When a drive tray is unlatched, its handle should swing out by itself through 25° and still feel a push at 45°. This part supplies that push; the hinge is vertical, so it works only against friction. It sits on a 2.5 mm pin in a fixed slot 7.8 mm high and 4.6 mm wide front to back, which ends 8.5 mm to the right of the pin. One end bears on the slot's rear wall, 2.3 mm behind the pin's axis. The other bears on a ledge of the handle, also 2.3 mm behind the axis when shut, between 3.3 and 4.8 mm to the left. A torque of 15 to 20 N mm with the handle shut is wanted. The tray spends most of its life shut, indoors, and 100,000 are built a year.

A torsion spring on the hinge pin needs no room beyond the slot. Stainless spring wire (301) of 0.6 mm forms a coil that, wound up with the handle shut, is 4.2 mm outside, which leaves 0.2 mm to the slot front and back, and 3.0 mm inside, which still leaves 0.25 mm round the pin at its tightest.

Ten turns at 0.65 mm pitch stand 7.1 mm high in the 7.8 mm slot. Their rate is 190,000 × 0.6⁴ / (64 × 3.6 × 10) = 10.7 N mm per radian. Wound by 90° with the handle shut, the spring gives 17 N mm; at 45° open it still gives half of that.

The legs are straight and leave the coil on opposite sides. The fixed one is 8.3 mm long, the moving one 4.4 mm, so that it ends on the ledge. The shape drawn is the wound one; the spring is coiled 90° short of it and stress relieved.

The part in FreeCAD (millimetres):

```python
"""Lever spring."""

from math import asin, atan2, cos, degrees, hypot, radians, sin

import FreeCAD as App
import Part
from FreeCAD import Vector

PLAY = 0.2
WIRE = 0.6
COIL_R = 1.8
COIL_PITCH = 0.65
COILS = 10
LEG_LS = (8.3, 4.4)
SEAT = COIL_R + WIRE / 2 + PLAY


def spring_angle():
    """How far the coil is wound between its legs, and how far the fixed leg is spread to reach its seat."""
    outer = COIL_R + WIRE / 2
    fixed, moving = (degrees(asin(SEAT / hypot(outer, leg)) - atan2(outer, leg)) for leg in LEG_LS)
    return 360 * COILS - fixed - moving, fixed


def spring_path():
    """The torsion spring's wire, about the pin: a leg in the bezel's slot, the coil, and a leg on the lever's ledge."""
    wound, spread = spring_angle()
    coil = Part.makeHelix(COIL_PITCH, wound / 360 * COIL_PITCH, COIL_R)
    coil.rotate(Vector(0, 0, 0), Vector(0, 0, 1), 90 + spread)
    start, end = (vertex.Point for vertex in coil.Vertexes)
    a, b = radians(spread), radians(spread + wound)
    fixed_leg = Part.makeLine(start + Vector(cos(a), sin(a), 0) * LEG_LS[0], start)
    moving_leg = Part.makeLine(end, end - Vector(cos(b), sin(b), 0) * LEG_LS[1])
    return Part.Wire([fixed_leg, *coil.Edges, moving_leg])


path = spring_path()
leg = path.Edges[0]
profile = Part.Wire(
    Part.makeCircle(WIRE / 2, leg.valueAt(leg.FirstParameter), leg.tangentAt(leg.FirstParameter))
)
spring = path.makePipeShell([profile], True, True)

result = spring
Part.show(result)
```
